This piece ties the stand of a palletizing robot to a concrete floor, and 300 are needed a year. Centred on it stands a steel column with 12 mm walls, 780 mm square with its corners cut off so that four sides about 460 mm long remain, which will be joined to it for good and brings down 45 kN m in an emergency stop, in any direction. M20 chemical anchors hold it to the floor, and the whole foot must stay within 1.3 m square.

The anchors want a long lever, so I make the plate 1,150 mm square and put twelve 25 mm holes round its edge, at 180 and 540 mm from the centre lines. Four anchors on one side then share 45,000 / 1.08 = 42 kN.

That force bends the plate at the column's face, 150 mm further in. If only the 460 mm width of the column's side resists, 25 mm of thickness gives 6.25 million / 47,900 = 130 MPa, which S235 bears. It is also an easy steel to weld to the column.

A pull across a corner is harder on the plate. The squares of the twelve anchors' distances from the tilting axis add up to 2.46 m², so the corner anchor alone takes 45,000 x 0.764 / 2.46 = 14 kN, and it stands 325 mm out from the column's cut-off corner. If only the 226 mm width of that cut resists, this gives 4.55 million / 23,500 = 194 MPa. S235 of this thickness yields at 225 MPa, so it still holds, but the plate must not be made thinner.

Inside the column the plate has to carry the bending on, because the 12 mm wall is too thin to take it: 6.25 million / 11,040 = 566 MPa. A 360 mm opening leaves 396 mm of plate between the walls, and even if all the bending reached the middle, that would bear 6.25 million / 41,250 = 152 MPa. So the opening is safe, and it saves 20 kg. Laser cutting makes the outline and the holes in one go with no tooling. The corners have a 6 mm radius, and four 8 mm tooling holes are drilled on a 340 mm radius.

CAD program (build123d, mm):

```python
"""Floor plate."""

import math
from collections import namedtuple
from build123d import *

Holes = namedtuple("Holes", "kind side at spots d depth")
PITCH = {3: 0.5, 4: 0.7, 5: 0.8, 6: 1, 8: 1.25, 9.73: 0.907, 10: 1.5, 12: 1.75, 13.16: 1.337, 16: 2, 20: 2.5, 24: 3, 25: 1.5, 36: 3}


def polar(r, angle, centre=(0, 0)):
    return (centre[0] + r * math.cos(math.radians(angle)), centre[1] + r * math.sin(math.radians(angle)))


def ring(r, count, start=0, centre=(0, 0)):
    return [polar(r, start + 360 * k / count, centre) for k in range(count)]


def grid(us, vs):
    return [(u, v) for u in us for v in vs]


def corners(u0, u1, v0, v1, r=0):
    return [(u0, v0, r), (u1, v0, r), (u1, v1, r), (u0, v1, r)]


CENTRE = (0, 0)
LEAD_IN = 0.8
FLOOR_HALF = 575
FLOOR_THICK = 25
MANHOLE = 180
FLOOR_PLAN = corners(-FLOOR_HALF, FLOOR_HALF, -FLOOR_HALF, FLOOR_HALF, 6)
FLOOR_TOOLING = Holes("drill", "+Z", FLOOR_THICK, ring(340, 4, 45), 8, FLOOR_THICK + 1)
ANCHOR_ROW = (-540, -180, 180, 540)
ANCHORS = [spot for spot in grid(ANCHOR_ROW, ANCHOR_ROW) if ANCHOR_ROW[-1] in map(abs, spot)]


def level(axis, h):
    """The plane across an axis; its sketches read (y, z), (x, z) or (x, y)."""
    return {"X": Plane.YZ.offset(h), "Y": Plane.XZ.offset(-h), "Z": Plane.XY.offset(h)}[axis[-1]]


def way(side):
    return Vector(*(float(side[-1] == a) for a in "XYZ")) * (-1 if side[0] == "-" else 1)


def place(side, h, spot=CENTRE):
    """A location on a face, with z pointing to that side."""
    plane = level(side, h)
    return Location(Plane(plane.from_local_coords(spot), x_dir=plane.x_dir, z_dir=way(side)))


def shifted(a, b, c, inset):
    """Corner b moved to the left of the way a, b, c, and the angle by which that way turns left."""
    u, v = (b - a).normalized(), (c - b).normalized()
    turn = math.atan2(u.cross(v).Z, u.dot(v))
    return b + Vector(0, 0, 1).cross(u + v).normalized() * (inset / math.cos(turn / 2)), turn


def outline(plan, inset=0):
    """A face from corners (u, v, radius), anticlockwise."""
    points, stops = [Vector(*c[:2]) for c in plan], []
    for k, corner in enumerate(plan):
        a, b, c = points[k - 1], points[k], points[(k + 1) % len(plan)]
        tip, turn = shifted(a, b, c, inset)
        r = max(corner[2] - math.copysign(1, turn) * inset, 1) if corner[2:] and corner[2] else 0
        leg = r * math.tan(abs(turn) / 2)
        stops.append((tip - (b - a).normalized() * leg, tip + (c - b).normalized() * leg, -math.copysign(r, turn)))
    with BuildLine() as rim:
        for before, (start, end, r) in zip(stops[-1:] + stops, stops):
            Line(before[1], start)
            if r:
                RadiusArc(start, end, r)
    return Face(Wire(rim.edges()))


def belt(wheels, inset=0):
    """The face inside a belt round circles (u, v, radius), anticlockwise."""
    wheels = [(Vector(u, v), r - inset) for u, v, r in wheels]
    pairs = list(zip(wheels, wheels[1:] + wheels[:1]))
    normals = [math.degrees(math.atan2((b - a).Y, (b - a).X) - math.acos((ra - rb) / (b - a).length)) for (a, ra), (b, rb) in pairs]
    with BuildLine() as rim:
        for ((a, ra), (b, rb)), before, n in zip(pairs, normals[-1:] + normals, normals):
            CenterArc(a, ra, before, (n - before) % 360)
            Line(a + Vector(polar(ra, n)), b + Vector(polar(rb, n)))
    return Face(Wire(rim.edges()))


def disc(r, spot=CENTRE):
    return Face(Wire.make_circle(r, Plane((*spot, 0))))


def chamfered(profile):
    """The points (r, h) of a turned profile; a third number chamfers that corner."""
    points = []
    for k, corner in enumerate(profile):
        here = Vector(*corner[:2])
        near = [Vector(*profile[(k + s) % len(profile)][:2]) for s in (-1, 1)]
        points += [here + (n - here).normalized() * corner[2] for n in near] if corner[2:] else [here]
    return [(p.X, p.Y) for p in points]


def prism(axis, a, b, face, mode=Mode.ADD):
    extrude(level(axis, a) * face, amount=b - a, dir=way(axis), mode=mode)


def turned(profile, axis="Z", spot=CENTRE, mode=Mode.ADD):
    with BuildPart(mode=Mode.PRIVATE) as body:
        with BuildSketch(Plane.XZ):
            Polygon(*chamfered(profile), align=None)
        revolve(axis=Axis.Z)
    add(place(axis, 0, spot) * body.part, mode=mode)


def tap_drill(d):
    return round(d - PITCH[d] + 0.01, 1)


def drill(*sets, turn=Pos()):
    """Cuts sets of holes as their tools leave them."""
    tools = []
    for kind, side, at, spots, d, depth in sets:
        if kind == "slot":
            tools.append(turn * Solid.extrude(level(side, at) * belt([(*spot, d / 2) for spot in spots]), -way(side) * depth))
            continue
        r, cone = d / 2, math.tan(math.radians(31)) * (d <= 25 and kind not in ("seat", "spot"))
        wall = [(r + LEAD_IN, 2), (r + LEAD_IN, 0), (r, -LEAD_IN), (r, -depth)] if kind == "seat" else [(r, 2), (r, -depth)]
        if kind == "tap":
            r = tap_drill(d) / 2
            wall += [(r, -depth), (r, -depth - 2 * PITCH[d])]
        elif kind == "ream":
            wall[-1] = (r, -depth - 1)
        with BuildPart(mode=Mode.PRIVATE) as tool:
            turned([(0, 2), *wall, (0, wall[-1][1] - r * cone)])
        tools += [turn * place(side, at, spot) * tool.part for spot in spots]
    add(tools, mode=Mode.SUBTRACT)


def pierce(axis, a, b, spots, d):
    extrude([level(axis, a) * disc(d / 2, spot) for spot in spots], amount=b - a, dir=way(axis), mode=Mode.SUBTRACT)


with BuildPart() as plate:
    prism("Z", 0, FLOOR_THICK, outline(FLOOR_PLAN))
    pierce("Z", 0, FLOOR_THICK, ANCHORS, 25)
    pierce("Z", 0, FLOOR_THICK, [CENTRE], 2 * MANHOLE)
    drill(FLOOR_TOOLING)

result = plate.part
```
